- Carries a glued-up image-erecting prism cluster in each eyepiece housing of a stereo microscope, and lets it be shifted sideways until both images coincide.
- Datum: the light's entry axis, on the flat mount beneath; x toward the exit axis, 22 mm away.
- Glass on the seat: an 18 mm square centred on the datum, and a triangle (-9, 9), (31, 9), (11, 29).
- Mount: M2.5 threads at (12, -12), (-4, 22), (26, 22), for pan heads 5 mm across. Light comes through a 16 mm hole.
- Shift needed: 0.4 mm every way.
- Room inside the housing: the outline round three circles, radius 23.4 at the datum, 12.4 at (22, 0), 27.6 at (10.9, 14.5).
- Left and right housings are mirror images.
- No bright surfaces near the light.
- 8,000 a year, half for each side.

A flat plate does this job, and if it has no countersinks or bends it can be turned over for the mirrored side. One blanking die then makes all 8,000. I use 1.5 mm mild steel, blackened against reflections.

The three screw holes are 3.3 mm for M2.5 screws, which gives the 0.4 mm of shift in every direction. At full shift the 5 mm heads still overlap the hole's edge by 0.45 mm. All three holes lie beside the glass, so the screws can be loosened and tightened with the cluster cemented in place.

The six-sided outline wraps the glass and the screws, with corners rounded at 4 mm, and stays inside the housing even when shifted. The light hole is 16 mm, like the mount's. It leaves the corners of the entry square on metal, and most of the cement area is under the triangle.

The part in OpenSCAD (millimetres):

```openscad
/*
Prism seat. The Porro cluster is cemented on this plate, which is turned over for the left side.

The points are in the brief's axes. The finished plate is then turned by PORRO_ANGLE about the light's entry axis,
as it sits in the right housing: the exit axis lies 115 degrees clockwise from x, seen from the glass side.
*/

$fn = 96;

PORRO_ANGLE = -115;
SHIFT_T = 1.5;
SHIFT_HOLE = 3.3;
SHIFT_SCREWS = [[12, -12], [-4, 22], [26, 22]];
SHIFT_OUTLINE = [[-11, -11], [15, -17], [33, 8], [30, 27], [11, 31], [-11, 26]];
PIVOT_BORE = 16;
CORNER_R = 4;


module seat() {
    rotate(PORRO_ANGLE)
        linear_extrude(SHIFT_T)
            difference() {
                offset(r = CORNER_R)
                    offset(delta = -CORNER_R)
                        polygon(SHIFT_OUTLINE);
                circle(d = PIVOT_BORE);
                for (p = SHIFT_SCREWS)
                    translate(p)
                        circle(d = SHIFT_HOLE);
            }
}

seat();
```
